Four leads leave a 35 mm stepper through its side, and six may in a later version. They are 1.2 mm across. Your part shields the joints and takes a 20 N pull on the leads, which reaches it through resin injected behind its front wall.

Datum: motor axis, seam of the two steel cups at z = 0, leads toward −Y.

- The cups are 35 mm outside and 33.4 inside. Together they leave an opening 11.8 wide, from z = −5.3 to 5.3.
- The rear cup stands open upward when your part goes in from the side. The front cup is lowered on and welded afterwards.
- A circuit board 9.4 wide and 6.9 high is already in place, centred on z = 0, front at y = −19. Pin tips reach y = −19.8. The leads' holes in it are at z = −2.4.
- Inside the can, keep outside 15.3 mm radius and within 5.8 mm of width.

Stay within 25 mm of the axis. 500,000 a year; the can may reach 80 °C.

The front cup closes the opening for good, so the cans can do the locking. Roof and floor run on into the can, and each ends in a hook 5 mm wide and 0.9 high behind a cup's wall. The cover goes in 0.9 mm high, drops behind the rear wall, and the front cup shuts the upper hook in. Nothing has to snap, and a pull bears on steel.

It is moulded in PA6, which is tough enough for thin hooks. The box is 11.6 x 10.4 mm, 0.1 mm clear of the opening on every side. Wings 14 mm across follow the can and cover the side gaps.

The front wall is 0.9 mm thick with its face at y = −21.5, which leaves 1.6 mm before the board for resin. The hollow is 9.0 mm high, so the floor still passes under the board while the cover is lifted.

The lead slot narrows from 8.4 x 1.8 to 8.0 x 1.4 mm. The funnel guides the leads in, and six fit side by side in 7.2 mm.

The model, in build123d:

```python
"""Terminal cover. About the motor's axis, z = 0 at the seam. It is hung in the rear cup's notch, and the front cup shuts it in for good."""

import math
from build123d import *

SHEET = 0.8                     # the cups' wall
CORNER = 0.4                    # corners of the hollow
LEAD_IN = 0.3                   # chamfers where pieces enter each other
CAN_D = 35
CUP_BORE = CAN_D - 2 * SHEET
COVER_W, COVER_H = 11.6, 10.4
COVER_FACE = -21.5
COVER_WALL, COVER_ROOF = 0.9, 0.7   # front and sides; roof and floor
COVER_INSIDE = COVER_FACE + COVER_WALL
COVER_EDGE = 0.3
WING_W, WING_T = 14, 1.1
COVER_PLAY = 0.1                # to the can, on every side
HOOK_W, HOOK_H, HOOK_T = 5, 0.9, 1.1    # one behind each cup's wall; the closed can locks them in, and they bear the leads' pull of 20 N
HOOK_RAMP = 0.5                 # on their noses
SLOT_W, SLOT_H, SLOT_Z = 8.4, 1.8, -3.2     # the mouth of the lead slot
SLOT_THROAT = 1.4               # its height inside, where the leads still slide freely
DRAFT = 0.5


def lean(height, angle=DRAFT):
    """What a drafted wall gains over a height."""
    return height * math.tan(math.radians(angle))


def cover_room(length):
    """The cover's hollow, over a length from its front wall toward the axis."""
    with BuildPart() as room:
        with BuildSketch(Plane.XZ.offset(-COVER_INSIDE)):
            RectangleRounded(COVER_W - 2 * COVER_WALL, COVER_H - 2 * COVER_ROOF, CORNER)
        extrude(amount=-length, taper=-DRAFT)
    return room.part


def lead_slot():
    """A funnel, wide outside, where the leads' free ends are pushed in."""
    with BuildPart() as slot:
        for y, width, height in ((COVER_FACE, SLOT_W, SLOT_H), (COVER_INSIDE, SLOT_W - SLOT_H + SLOT_THROAT, SLOT_THROAT)):
            with BuildSketch(Plane.XZ.offset(-y)):
                with Locations((0, SLOT_Z)):
                    RectangleRounded(width, height, COVER_EDGE)
        loft(ruled=True)
    return slot.part


def cover_plan(less):
    """The cover seen from above, smaller all round by less: the box, which reaches through the can's wall, and the wings on the can."""
    toward_face = (Align.CENTER, Align.MAX)
    with BuildSketch() as box:
        Rectangle(COVER_W - 2 * less, -COVER_FACE - less, align=toward_face)
        Circle(CUP_BORE / 2 + COVER_PLAY + less, mode=Mode.SUBTRACT)
    with BuildSketch() as plan:
        Circle(CAN_D / 2 + COVER_PLAY + WING_T - less)
        Rectangle(WING_W - 2 * less, CAN_D + 2 * (COVER_PLAY + WING_T), align=toward_face, mode=Mode.INTERSECT)
        Circle(CAN_D / 2 + COVER_PLAY + less, mode=Mode.SUBTRACT)
        add(box.sketch)
        corners = [v for v in plan.vertices() if abs(v.X) > COVER_W / 4]
        fillet([v for v in corners if abs(v.X) > COVER_W / 2 + 0.5 or not CAN_D / 2 < math.hypot(v.X, v.Y) < -COVER_INSIDE], COVER_EDGE)
    return plan.sketch


def cover_hooks():
    """Roof and floor run on into the can, and each ends in a hook that follows the cup's bore."""
    roof, under = COVER_H / 2, COVER_H / 2 - COVER_ROOF
    catch, crest = CUP_BORE / 2 - COVER_PLAY, roof + HOOK_H
    nose, edge = catch - HOOK_T, 2 * COVER_PLAY
    with BuildPart() as hooks:
        with BuildSketch(Plane.YZ):
            Polygon((CAN_D / 2, under), (CAN_D / 2, roof), (catch, roof), (catch, crest - edge), (catch - edge, crest), (nose + HOOK_RAMP, crest),
                    (nose, crest - HOOK_RAMP), (nose, under + LEAD_IN), (nose + LEAD_IN, under), align=None)
        revolve(axis=Axis.Z)
        Box(HOOK_W, CAN_D, 2 * crest, align=(Align.CENTER, Align.MAX, Align.CENTER), mode=Mode.INTERSECT)
        mirror(about=Plane.XY)
    return hooks.part


room, slot, hooks, bottom, top = cover_room(8), lead_slot(), cover_hooks(), cover_plan(0), cover_plan(lean(COVER_H))
with BuildPart() as cover:
    for z, plan in ((-COVER_H / 2, bottom), (COVER_H / 2, top)):
        with BuildSketch(Plane.XY.offset(z)):
            add(plan)
    loft(ruled=True)
    fillet(cover.faces().sort_by(Axis.Z)[-1].edges(), COVER_EDGE / 1.5)
    add(hooks)
    add(room, mode=Mode.SUBTRACT)
    add(slot, mode=Mode.SUBTRACT)

result = cover.part
```
